Design the link between shoulder and elbow of a robot arm. Its end faces are 644 mm apart on one axis; heights run from the shoulder end.

Both ends receive a spigot 2.5 mm high, an O-ring of 1 mm cord round its root, and a clamp that grips a rim with a 20° flank:

- Shoulder: spigot 136.9, rim 156 × 4, neck 144 mm to 10.5 mm deep, then 184 mm diameter to 15.5 mm for a rubber band.
- Elbow: spigot 116.9, rim 130 × 3.5, neck 121 mm to 9.5 mm deep, then 153 mm to 14.5 mm.

Dowels of 8 mm (radius 61) and 6 mm (radius 50) sit ±67.5° from the side that carries two hose guides. These are 102 × 36 mm, centred at 145 and 489 mm, each with two M4, 72 mm apart lengthwise.

Three cables run inside. Bending is 650 Nm at the shoulder end and 330 Nm at the elbow end. Coolant. 1,500 yearly; keep it light and stiff.

Bending halves along the link, so a round tube that tapers puts metal where it works. It falls from 158 to 136 mm diameter with walls of about 7 mm.

At the root the stress is 650,000 / 120,000 = 5.4 MPa. Strength is no issue; the diameter serves stiffness.

Both ends are narrower inside than the middle, so a sand core forms the hollow. I cast it in A356 in a gravity die. A plain drawn tube has one diameter throughout and would need two more end pieces.

Short flares join the tube to collars of 188 and 156 mm. Behind the V flanges, end walls 11 and 9 mm thick lead the load outward into the shell, with a 1 mm fillet at each neck. Openings of 104 and 80 mm let the cables and their plugs through.

Two raised pads, 110 × 44 mm, give the guides a flat seat on the sloping skin and more depth for the M4 threads. These run through into the hollow, so plain screws would let coolant in to the cables. I choose screws with a nylon sealing patch all round, and new ones whenever a guide has been off, since the patch wears. Flanges are turned and pads faced.

The model, in build123d:

```python
"""Upper arm."""

import math
from dataclasses import dataclass
from functools import cache
from build123d import *

UPPER_ARM_LENGTH = 862
WRIST_2_OFFSET = 159.3
WRIST_BRANCH = 72
LEAD_IN = 0.5
EDGE_BREAK = 0.5  # on cut edges that a hand meets
STOUT_WIRE, HEAVY_WIRE, LIGHT_WIRE = 3.8, 3.2, 2.2  # 10, 12 and 16 AWG
THIN_WIRE = 1.2
WIRE_BEND = 3.2
LCC50, MR60, MR30 = (22, 10, 32), (20.5, 8, 30), (12, 5.2, 17)
THREADS = {2: (0.4, 2.4, 3.8, 1.5), 2.5: (0.45, 2.9, 4.5, 2), 3: (0.5, 3.4, 5.5, 2.5), 4: (0.7, 4.5, 7, 3), 5: (0.8, 5.5, 8.5, 4),
           6: (1, 6.6, 10, 5), 8: (1.25, 9, 13, 6), 10: (1.5, 11, 16, 8), 12: (1.75, 13.5, 18, 10)}
JOINT_SIZES = dict(
    name=("Large", "Medium", "Small"),
    radius=(94, 78, 54),
    branch_z=(120, 102, WRIST_2_OFFSET - WRIST_BRANCH),
    branch_x=(116, 102, WRIST_BRANCH),
    overhang=(98, 81, 59),  # from the branch's axis to the cover
    blend=(18, 14, 10),
    cover_h=(7, 7, 6),
    cover_rim=(17, 16, 12),
    cover_bevel=(11, 10, 8),
    cover_screw=(4, 4, 3),
    cover_screws=(6, 6, 6),  # close enough to keep the gasket squeezed between them
    cover_bolt_r=(84, 69, 46.5),
    band_t=(2, 1.5, 1.5),
    clamp_w=(20, 18, 14),
    wall=(6, 5, 4),
    end_wall=(11, 9, 5),  # leads the arm's moment from a V flange into the shell
    rib_t=(10, 8, 5),  # carries the drive
    rim_r=(78, 65, 42.5),  # V flange
    rim_t=(4, 3.5, 3),
    neck_r=(72, 60.5, 39),
    pilot_r=(68.5, 58.5, 36),
    throat_r=(52, 40, 25),  # cable way through a coupling
    dowel=(8, 6, 4),
    dowel_l=(20, 16, 10),  # stands out by its diameter
    clamp_screw=(6, 5, 4),
    clamp_screw_l=(20, 16, 16),
    clamp_bolt_r=(85.5, 71, 47.5),
    clamp_seat=(7, 6, 7),
    clamp_slot=(12, 12, 8),  # for the screw's head
    flange_t=(26, 22, 17),  # output flange
    gear=(40, 32, 20),  # catalogue size of the hat-type strain wave gear
    ratio=(120, 100, 100),  # with the ring as the output, the joint gets one more
    pitch_r=(51, 40.5, 25.5),
    ring_r=(67.5, 55, 35),  # circular spline
    ring_h=(22, 17, 10),
    ring_bolt_r=(61, 50, 31),
    race_r=(70, 58, 36.5),  # crossed roller bearing
    race_h=(28, 22, 16),
    roller=(6.4, 5.2, 4),
    outer_r=(85, 71, 45),
    lip_r=(70, 57.5, 37.5),  # under the output seal
    lip_w=(12, 10, 8),
    lip_seat_r=(87.5, 72.5, 47.5),
    outer_bolt_r=(79, 66, 42),
    hat_t=(4, 3, 3),  # flexspline's flange
    gear_screw=(6, 5, 3),
    flange_screw_l=(60, 40, 30),
    drive_screw_l=(35, 30, 20),
    unit_screw=(4, 3, 2.5),  # holds the drive together and clocks it in the rib
    unit_screw_l=(20, 20, 16),
    cord=(1.5, 1.5, 1),  # O-rings of the gear
    carrier_r=(66, 59, 37),
    carrier_t=(8, 7, 5),
    stator_r=(57.5, 51, 31),
    stator_h=(60, 40, 29),
    winding_h=(7, 5, 4),  # end turns
    trough_h=(0, 0, 2),  # in the bearing shield, for the end turns
    air_gap_r=(38, 37.5, 20.5),
    rotor_dish=(0, 10, 0),  # depth of the hollow in each face of the rotor
    bearing=(6809, 6807, 6805),
    seat_r=(22.5, 17.5, 12.5),
    bearing_r=(29, 23.5, 18.5),
    hub_r=(24, 19, 14),  # under wave generator and rotor
    hub_press=(0.03, 0.025, 0.02),  # on the radius
    land_r=(26, 21, 16),  # under the lip seal
    seal_r=(34, 27.5, 21),
    shaft_bore_r=(17.5, 13, 9.5),
    tube_r=(14, 11, 9),  # cable tube
    tube_bore_r=(10, 8, 6.5),  # the plugs pass through it
    tube_seat_r=(12.5, 10, 8.5),
    nose_r=(12.5, 10, 8),  # the tube's threaded end
    key_l=(14, 10, 9),  # straight sides of the flange's slot for the tube's two flats
    tube_nut=(30, 24, 19),  # across flats
    tube_bearing=(6705, 6704, 6703),
    tube_bearing_r=(16, 13.5, 11.5),
    brake_r=(50, 41, 29.5),
    brake_h=(20, 18, 14),
    brake_screw_l=(25, 25, 20),
    plate_screw=((4, 45), (4, 45), (3, 40)),
    plate_hole=(4.5, 4.5, 3.6),
    wire=(HEAVY_WIRE, HEAVY_WIRE, LIGHT_WIRE),  # of the bus in the branch
    tube_wire=(HEAVY_WIRE, LIGHT_WIRE, LIGHT_WIRE),
    motor_wire=(STOUT_WIRE, HEAVY_WIRE, LIGHT_WIRE),
    branch_plugs=((50, 40), (40, 30), (23, 30.5)),  # radii of power plug and signal plug; all pins lie outside the encoder's ring
    tube_plugs=((46, 52), (45, 36), (30.5, 23)),
    side_r=(77, 66, 47.2),  # where the bus passes down beside the drive
    lead_r=(53.5, 47, 26.5),  # where the leads leave the winding
    motor_plug=(LCC50, MR60, MR30),
    motor_plug_r=(55.5, 49.5, 33.5),
    notch_r=(50.5, 45.5, 29.4),  # where the motor's leads leave the encoder plate
    notch_w=(24, 24, 16),
    bridge_r=(37, 35, 23.5),
    pad=((14, 70), (8, 40), (8, 28)),  # under the bridge
    rated=(770, 320, 64),  # N m
    peak=(800, 433, 107),  # N m
    speed=(120, 150, 210),  # degrees a second
)
V_ANGLE = 20
PILOT_H = 2.5
COUPLING_CORD, CRUSH_CHAMFER = 1, 1.4  # an O-ring in a triangular groove
DOWEL_ANGLE = 112.5  # to each side, so a pair of dowels fits one way only
SLOT_TRAVEL = 0.8
NECK_FILLET = 1
BEARING_W = 7
SPRING_ROOM = 1
SNAP_GROOVE_W = 1.6
KEY_H = 2.5  # the tube's flats lie this deep in the flange
SLIDE_W, SLIDE_T = 5, 1.5
STRETCH = 0.4  # of a band on its clamp
SHIELD_PILOT = 2
ENCODER_ROOM, ENCODER_H, ENCODER_WEB, PLATE_T = 7, 5, 2.4, 4
READER = (8, 20, 14)  # depth, width, screw spacing
BOARD_T, THERMAL_PAD_T = 1.6, 1
COVER_WALL = 2.5
COVER_FIELD = 0.6


class Size:
    """One column of JOINT_SIZES, and the stations along the axis that follow from it."""

    def __init__(self, column):
        vars(self).update({name: row[column] for name, row in JOINT_SIZES.items()})
        self.root_t = self.rim_t + (self.rim_r - self.neck_r) * math.tan(math.radians(V_ANGLE))
        self.neck_z = self.clamp_w / 2 + 0.5
        self.clamp_r = self.radius - self.band_t
        self.clamp_slot_r = self.clamp_bolt_r + (self.clamp_slot - THREADS[self.clamp_screw][2] - 1) / 2
        self.band_r = self.clamp_r - STRETCH
        self.rebate_r = self.clamp_r - SLIDE_T
        self.rebate_z = self.neck_z + SLIDE_W
        self.end_wall_z = self.neck_z + self.end_wall
        self.foam_r = self.throat_r + 2
        self.lip_z = self.neck_z + 1.5 + self.lip_w
        self.spring_z = self.flange_t - BEARING_W - SPRING_ROOM
        self.end_z = self.branch_z + self.overhang
        self.cover_ceiling = self.cover_h - COVER_WALL - COVER_FIELD / 2
        self.race_z = self.flange_t + self.ring_h + 1
        self.roller_z = self.race_z + self.race_h / 2
        self.hat_z = self.race_z + self.race_h
        self.carrier_z = self.hat_z + self.hat_t
        self.rib_z = self.carrier_z + self.carrier_t
        self.stator_z = self.rib_z + 1
        self.stack_z = self.stator_z + self.winding_h
        self.stack_h = self.stator_h - 2 * self.winding_h
        self.shield_z = self.stator_z + self.stator_h + 1 + SHIELD_PILOT - self.trough_h
        self.trough = (self.air_gap_r - 0.5, self.stator_r - 1.5)
        self.brake_z = self.shield_z + BEARING_W
        self.hub_z = self.brake_z + SNAP_GROOVE_W
        self.disc_z = self.brake_z + self.brake_h - 4
        self.plate_z = self.brake_z + self.brake_h + ENCODER_ROOM
        self.plate_top = self.plate_z + PLATE_T
        self.motor_ring_z = self.plate_z - 1 - ENCODER_H
        self.output_ring_z = self.plate_top + 1
        self.snap_zs = (self.brake_z, self.motor_ring_z + ENCODER_WEB)
        self.board_z = self.plate_top + ENCODER_ROOM
        self.board_top = self.board_z + BOARD_T
        self.pad_z = self.board_z - THERMAL_PAD_T
        self.post_r = (self.stator_r + self.carrier_r) / 2
        self.brake_bolt_r = self.brake_r - 3.5
        self.encoder_r = self.seat_r + 5.5
        self.reader_r = self.encoder_r + 0.4 + READER[0] / 2
        self.flat_r = self.seat_r - 1.4
        self.thin_r = self.carrier_r - 1.5
        self.plug_r = self.thin_r - 2 * WIRE_BEND * THIN_WIRE
        self.key_r = self.nose_r + 0.1
        self.key_z = self.spring_z - KEY_H
        self.ring_seal_r = self.pitch_r + 1.5 + self.cord / 2
        self.hat_seal_r = self.race_r + 1.5 + self.cord / 2
        self.coupling_seal_r = self.pilot_r + COUPLING_CORD / 2


LARGE, MEDIUM, SMALL = SIZES = [Size(k) for k in range(3)]
ARM_L = UPPER_ARM_LENGTH - LARGE.branch_x - MEDIUM.branch_x
ARM_ROOT_R, ARM_TIP_R, ARM_COLLAR_H, ARM_FLARE_H = 79, 68, 20, 36
ARM_WALL = 7
GUIDE_STATIONS = (145, 489)
GUIDE_L = 102
GUIDE_W = 36
GUIDE_CORNER = 13
GUIDE_BOLTS = 72
PAD_MARGIN, PAD_H = 4, 1


@dataclass
class Holes:
    """A pattern of like holes. Each place lies at a mouth, with its z pointing out of the metal."""

    name: str
    places: list
    d: float
    depth: float
    kind: str = "drill"  # or tap, ream, slot
    through: bool = False
    counterbore: tuple = None
    countersink: float = 0
    fine: float = 0
    travel: float = SLOT_TRAVEL  # between a slot's centres, along the place's x

    @property
    def pitch(self):
        return self.fine or THREADS[self.d][0]

    @property
    def core(self):
        return round(self.d - self.pitch, 2)

    @property
    def core_depth(self):
        return self.depth + (0 if self.through else 3 * self.pitch)


@cache
def slot_room(travel, width, depth):
    """What a slot takes away below its mouth, with the lead-in."""
    with BuildPart() as room:
        with BuildSketch(Plane.XY.offset(-LEAD_IN)):
            SlotCenterToCenter(travel, width + 2 * LEAD_IN)
        extrude(amount=2 * LEAD_IN)
        chamfer(room.edges().group_by(Axis.Z)[0], LEAD_IN)
        extrude(room.faces().sort_by(Axis.Z)[0], depth - LEAD_IN)
    return room.part


def drill(patterns):
    """Cuts hole patterns in the part being built."""
    for holes in patterns:
        if holes.kind == "slot":
            room = slot_room(holes.travel, holes.d, holes.depth + 0.5 * holes.through)
            with Locations(*holes.places):
                add(room, mode=Mode.SUBTRACT)
            continue
        steps = [(holes.d, holes.depth + 0.5 * holes.through)]
        if holes.kind == "tap" and not holes.through:
            steps.append((holes.core, holes.core_depth))
        if holes.counterbore:
            steps.append(holes.counterbore)
        with Locations(*holes.places):
            for d, depth in steps:
                Cylinder(d / 2, depth, align=BELOW, mode=Mode.SUBTRACT)
        if holes.countersink:
            mouth = holes.countersink / 2 + 0.5
            with Locations(*[place * Pos(0, 0, 0.5) for place in holes.places]):
                Cone(1, mouth, mouth - 1, align=BELOW, mode=Mode.SUBTRACT)


BELOW = (Align.CENTER, Align.CENTER, Align.MAX)
FLIP = Rot(180, 0, 0)


def bolt_circle(r, z, count, start=0, down=False):
    return [Rot(0, 0, start + 360 * k / count) * Pos(r, 0, z) * (FLIP if down else Pos()) for k in range(count)]


def spokes(r, z, count=1, start=0):
    """Places round a cylinder, each with its z pointing outward."""
    return [place * Rot(0, 90, 0) for place in bolt_circle(r, z, count, start)]


def dowel_pair(r, z, down=False):
    return [bolt_circle(r, z, 1, side * DOWEL_ANGLE, down)[0] for side in (1, -1)]


def chamfered(corners):
    """The points of a closed outline; a corner (r, z, c) is broken by c."""
    points = []
    for before, here, after in zip(corners[-1:] + corners, corners, corners[1:] + corners[:1]):
        if len(here) == 2:
            points.append(here)
            continue
        for other in (before, after):
            share = here[2] / math.dist(here[:2], other[:2])
            points.append((here[0] + (other[0] - here[0]) * share, here[1] + (other[1] - here[1]) * share))
    return points


def half_section(corners, plane=Plane.XZ):
    with BuildSketch(plane) as sketch:
        with BuildLine():
            Polyline(*chamfered(corners), close=True)
        make_face()
    return sketch.sketch


def facing_back(corners, z):
    """The same run of corners at the far end of a piece of length z."""
    return [(c[0], z - c[1], *c[2:]) for c in reversed(corners)]


def v_flange(s):
    return [(s.rim_r, 0, 0.3), (s.rim_r, s.rim_t), (s.neck_r, s.root_t)]


def socket_end(s, bore_r):
    return [(bore_r, PILOT_H + 0.5, LEAD_IN), (s.pilot_r, PILOT_H + 0.5), (s.pilot_r, 0, CRUSH_CHAMFER), *v_flange(s)]


def tube_end(s):
    return [*socket_end(s, s.throat_r), (s.neck_r, s.neck_z), (s.clamp_r, s.neck_z, LEAD_IN), (s.clamp_r, s.rebate_z)]


def neck_corner(part, s, frame=Pos()):
    """The edge between a V flange's neck and the wall behind it."""
    centre = (frame * Pos(0, 0, s.neck_z)).position
    return [edge for edge in part.edges().filter_by(GeomType.CIRCLE) if abs(edge.radius - s.neck_r) < 0.01 and (edge.arc_center - centre).length < 0.01]


def socket_dowels(s, frame=Pos()):
    return Holes("dowel holes", [frame * p for p in dowel_pair(s.ring_bolt_r, PILOT_H + 0.5, down=True)], s.dowel, s.dowel_l - s.dowel, "ream",
                 countersink=s.dowel + 2 * LEAD_IN)


ARM_TIP_Z = ARM_L - MEDIUM.rebate_z - 13


def arm_radius(z):
    return ARM_ROOT_R + (ARM_TIP_R - ARM_ROOT_R) * (z - ARM_FLARE_H) / (ARM_TIP_Z - ARM_FLARE_H)


def arm_skin():
    return [(LARGE.radius, LARGE.rebate_z, EDGE_BREAK), (LARGE.radius, ARM_COLLAR_H), (ARM_ROOT_R, ARM_FLARE_H), (ARM_TIP_R, ARM_TIP_Z),
            (MEDIUM.radius, ARM_TIP_Z + 10), (MEDIUM.radius, ARM_L - MEDIUM.rebate_z, EDGE_BREAK)]


def arm_room():
    return [(MEDIUM.throat_r, ARM_L - MEDIUM.end_wall_z), (ARM_TIP_R - ARM_WALL, ARM_L - MEDIUM.end_wall_z, 5),
            (ARM_ROOT_R - ARM_WALL, LARGE.end_wall_z, 5), (LARGE.throat_r, LARGE.end_wall_z)]


def upper_arm_outline():
    return [*tube_end(LARGE), *arm_skin(), *facing_back(tube_end(MEDIUM), ARM_L), *arm_room()]


GUIDE_PLACES = [spokes(round(arm_radius(z - GUIDE_L / 2) + PAD_H, 1), z)[0] for z in GUIDE_STATIONS]


def oblong(margin, z):
    with BuildSketch(Plane.XY.offset(z)) as outline:
        RectangleRounded(GUIDE_L + 2 * margin, GUIDE_W + 2 * margin, GUIDE_CORNER + margin)
    return outline.sketch


@cache
def guide_pad():
    with BuildPart() as pad:
        loft([oblong(PAD_MARGIN + 3, -8), oblong(PAD_MARGIN, 0)], ruled=True)
    return pad.part


def upper_arm_holes():
    return [socket_dowels(LARGE, Rot(0, 0, 180)), socket_dowels(MEDIUM, Pos(0, 0, ARM_L) * Rot(0, 0, 180) * FLIP),
            Holes("guide threads", [pad * p for pad in GUIDE_PLACES for p in bolt_circle(GUIDE_BOLTS / 2, 0, 2)], 4, 11, "tap", through=True)]  # sealed by the nylon patch on their screws


@cache
def make_upper_arm():
    pad = guide_pad()
    with BuildPart() as arm:
        revolve(half_section(upper_arm_outline(), Plane.YZ), Axis.Z)
        fillet(neck_corner(arm, LARGE) + neck_corner(arm, MEDIUM, Pos(0, 0, ARM_L) * FLIP), NECK_FILLET)
        with Locations(*GUIDE_PLACES):
            add(pad)
        drill(upper_arm_holes())
    return arm.part


result = make_upper_arm()
```
